Rain that gets under the robot's lid runs through a slot in the body's top into a small drained pocket. The joint between the two needs a seal, 100 a year.

Take the slot's centre as datum. The slot is 14 mm wide and 25 mm long, and the lid's striker moves up and down in it, so nothing may reach inside. The pocket's rim lies below and offers a flat face of 22 × 33 mm round the same opening. When the frame is screwed up, 2 mm remain between rim and ceiling. The ceiling is a moulded plastic surface and not quite flat. The pocket is light and held by two small screws, so the seal should push it down with no more than about 40 N. It stays wet at times, sees frost, and must stay in place while the frame is lowered in.

An uneven ceiling and a weakly held pocket call for something soft. I use closed-cell EPDM sponge, which takes up no water and stays flexible in frost.

It is 3 mm thick, so the 2 mm gap squeezes it by a third. At that squeeze it presses with about 60 kPa; over some 350 mm² that makes 21 N, inside the limit. Solid rubber would need far more force to follow the same unevenness.

The ring is 4 mm wide and covers the whole rim, 22 × 33 mm outside. Its opening matches the slot at 14 × 25 mm, so the striker's way stays free. Inner corners have a 1.5 mm radius and outer ones 5.5 mm, which keeps the width even round each corner.

The outline is cut from self-adhesive sheet. The adhesive holds it on the pocket during assembly.

The model, in build123d:

```python
"""Striker well gasket. The slot's centre lies at x = -6.5, y = -190.5; z = 0 is the face on the pocket's rim."""

from build123d import *

THIN_SEAL_T = 3
STRIKER_SLOT = (-13.5, 0.5, -203, -178)
WELL_SEAL_W = 4


def oblong(limits, radius, grow=0.0):
    left, right, front, rear = limits
    with BuildSketch() as outline:
        with Locations(((left + right) / 2, (front + rear) / 2)):
            RectangleRounded(right - left + 2 * grow, rear - front + 2 * grow, radius + grow)
    return outline.sketch


mouth = STRIKER_SLOT

with BuildPart() as ring:
    with BuildSketch():
        add(oblong(mouth, 1.5, WELL_SEAL_W))
        add(oblong(mouth, 1.5), mode=Mode.SUBTRACT)
    extrude(amount=THIN_SEAL_T)

result = ring.part
```
